In each front corner of an aluminium detector frame, a stiffening plate from the hinge ends in mid-air above a cross beam, and needs something to push against. The part wanted stands across the travel on the beam's top, flush with the beam's front face, where the beam's edge is rounded to 3 mm. It reaches the frame's upright side plate, which stands 126 mm above the beam's top here. Measured inwards from that side plate, the stiffening plate meets it between 27 and 32 mm, from the beam's top up to 105 mm. It pushes square to the part's face with about 1.4 kN when a folding actuator stalls. Both neighbours are weldable aluminium. The frame is used outdoors, and two parts a year are needed, one for each side.

The push comes square to the plate, so two edges have to hold it: one on the side plate and one on the beam. It is 5 mm 5052-H32, cut by laser and welded along both. Only 2 mm of its thickness stands on the beam's flat, so the front weld there has to fill the hollow over the rounded edge.

If the 125 mm edge at the side plate had to carry everything, the moment would be 1.4 kN x 29.5 mm = 41 N m, about 79 MPa. That is near what the sheet bears once welding has softened it. So the lower edge runs 80 mm along the beam, well past the stiffening plate, and takes a good part of the load.

Upwards the plate narrows to 35 mm, which still covers the stiffening plate's far face at 32 mm. Its height of 125 mm leaves 20 mm above that plate for the end of the weld. The free top corner has a 5 mm radius. The blank is flat, so turning it over gives the other hand.

The model, in CadQuery:

```python
"""Gamma web."""

import cadquery as cq

SIDE_T = 5


def make_gamma_web():
    return (
        cq.Workplane("XY")
        .polyline([(0, 0), (80, 0), (35, 125), (0, 125)])
        .close()
        .extrude(SIDE_T)
        .edges("|Z")
        .edges(">Y")
        .edges(">X")
        .fillet(5)
    )


result = make_gamma_web()
```
